- Holds one face of a servo at a fixed distance from a robot's body plate; a second saddle holds the opposite face.
- Datum: the servo's output axis, with the case toward −x and z = 0 on the lug faces.
- M2.5 lugs at (−19, ±17.3), (−41, ±17.3) and (−45.3, ±11). All six are to be used.
- A boss 26.4 mm wide stands 3 mm above the lugs, from x = −40.7 forward.
- The body plate's face is at z = 14.5.
- A crank turns above the servo from z = 7 upward and reaches back to x = −23.
- The servo gives 5.5 N m at stall, with up to 460 N across its shaft, shared by the two saddles.
- The servo and both saddles slide in sideways between the plates.
- 60 a year.

Four lugs lie behind the crank's sweep and two within its reach, so the saddle needs two heights. I mill it from 6061 as a fork round the boss.

Behind x = −37.8 two pillars rise 14.4 mm, to 0.1 mm from the body plate. Long screws can pass from the plate through their 3 mm holes into the four rear lugs, which clamps plate, saddle and servo in one stack. An M2.5 thread in each pillar, 6.2 mm deep, holds the saddle to the plate as well.

Forward of the pillars the arms are only 3 mm thick, with countersunk screws into the front lugs, so 4 mm stays free under the crank. The arms stop at x = −15. The top edges have 0.5 mm chamfers, which helps the saddle slide in under the plate. Two saddles of 14.5 mm and the 34 mm servo would fill the 63 mm between the plates exactly, with no play for sliding in. So the height is 14.4 ±0.05 mm, which leaves 0.2 mm in all; the screws then draw the plates onto the pillars.

The part in build123d (millimetres):

```python
"""Servo saddle. Lies on all six lugs of a swing servo at z = 0, and stands on two pillars that are screwed to a body plate."""

import math
from build123d import *

PLATE = 3  # the fork's thickness outside its pillars
CLEAR = {2: 2.2, 2.5: 2.7, 3: 3.2, 4: 4.3, 5: 5.3}  # clearance holes by thread
SINK = {2.5: 5.6, 3: 6.72}  # ISO 10642 heads
PITCH = {2: 0.4, 2.5: 0.45, 3: 0.5, 4: 0.7, 5: 0.8, 8: 1.25}
LUG_Z = 17  # from the servo's middle to its lug faces, which are 34 apart
LARGE = dict(nose=13, tail=48.1, half=20.1, boss=(41, 13.5), boss_z=20, horn_d=28, horn_z=(20.3, 24), circle=22, screw=2.5, flank=-40,
             lugs=[(x, s * y) for x, y in ((-19, 17.3), (-41, 17.3), (-45.3, 11)) for s in (1, -1)])  # Dynamixel MX-64 faces
SIDE_THREAD = 6.2
GAP = 63
SADDLE_X, SADDLE_HALF, SADDLE_PILLAR = (-49.5, -15), (23.8, 21), (-37.8, 7.5)  # at the tail and at the arms' ends; a pillar's inner corner
SADDLE_THREAD, SADDLE_LEAD_IN, FLOAT_HOLE = (-46.3, 20.6), 0.5, 3  # the long screws have 0.25 a side
UP = (Align.CENTER, Align.CENTER, Align.MIN)
DOWN = (Align.CENTER, Align.CENTER, Align.MAX)
SIDES = (1, -1)


def both_sides(*points):
    return [(x, s * y) for x, y in points for s in SIDES]


SADDLE_ARM_LUGS, SADDLE_LUGS, SADDLE_THREADS = LARGE["lugs"][:2], LARGE["lugs"][2:], both_sides(SADDLE_THREAD)


def profile(corners):
    """An outline through corners (x, y, radius, bow): radius rounds the corner, bow bends the side that follows it to the left."""
    corners = [(*c, 0, 0)[:4] for c in corners]
    with BuildSketch() as shape:
        with BuildLine():
            for a, b in zip(corners, corners[1:] + corners[:1]):
                SagittaArc(a[:2], b[:2], a[3]) if a[3] else Line(a[:2], b[:2])
        make_face()
        for radius in sorted({c[2] for c in corners} - {0}):
            fillet([v for v in shape.vertices() if any(c[2] == radius and math.dist(c[:2], (v.X, v.Y)) < 1e-4 for c in corners)], radius)
    return shape.sketch


def drill(points, d, z):
    with Locations(*[(x, y, z) for x, y in points]):
        Hole(d / 2)


def sink(points, thread, z, flip=False):
    with Locations(*[Location((x, y, z), (180 * flip, 0, 0)) for x, y in points]):
        CounterSinkHole(CLEAR[thread] / 2, SINK[thread] / 2, counter_sink_angle=90)


def tap(places, thread, depth):
    """Blind threads along -z of each place, with the tap drill's room and point below them."""
    core, pitch = thread - PITCH[thread], PITCH[thread]
    for place in places:
        with Locations(place):
            Cylinder(thread / 2, depth, align=DOWN, mode=Mode.SUBTRACT)
            Cylinder(core / 2, depth + 2 * pitch, align=DOWN, mode=Mode.SUBTRACT)
        with Locations(place * Location((0, 0, -depth - 2 * pitch), (180, 0, 0))):
            Cone(core / 2, 0, 0.3 * core, align=UP, mode=Mode.SUBTRACT)


SADDLE_PLAY = 0.1  # between each saddle and its body plate, for sliding in
SADDLE_H = GAP / 2 - LUG_Z - SADDLE_PLAY  # within 0.05


def saddle_sketch():
    """A fork round the servo's boss. The boss size in LARGE is that of the opening, with 0.3 of play a side."""
    (back, front), (length, boss) = SADDLE_X, LARGE["boss"]
    half = [(back, SADDLE_HALF[0], 3), (front, SADDLE_HALF[1], 3), (front, boss, 2), (-length, boss, 3.3)]
    return profile(half + [(x, -y, r) for x, y, r in reversed(half)])


front, inside = SADDLE_PILLAR
with BuildPart() as saddle:
    extrude(saddle_sketch(), SADDLE_H)
    with Locations((front, 0, PLATE)):
        Box(-front, GAP, SADDLE_H, align=(Align.MIN, Align.CENTER, Align.MIN), mode=Mode.SUBTRACT)
        Box(-2 * front, 2 * inside, SADDLE_H, align=UP, mode=Mode.SUBTRACT)
    chamfer(saddle.edges().group_by(Axis.Z)[-1], SADDLE_LEAD_IN)
    drill(SADDLE_LUGS, FLOAT_HOLE, 0)
    tap([Pos(x, y, SADDLE_H) for x, y in SADDLE_THREADS], 2.5, SIDE_THREAD)
    sink(SADDLE_ARM_LUGS, 2.5, PLATE)

result = saddle.part
```
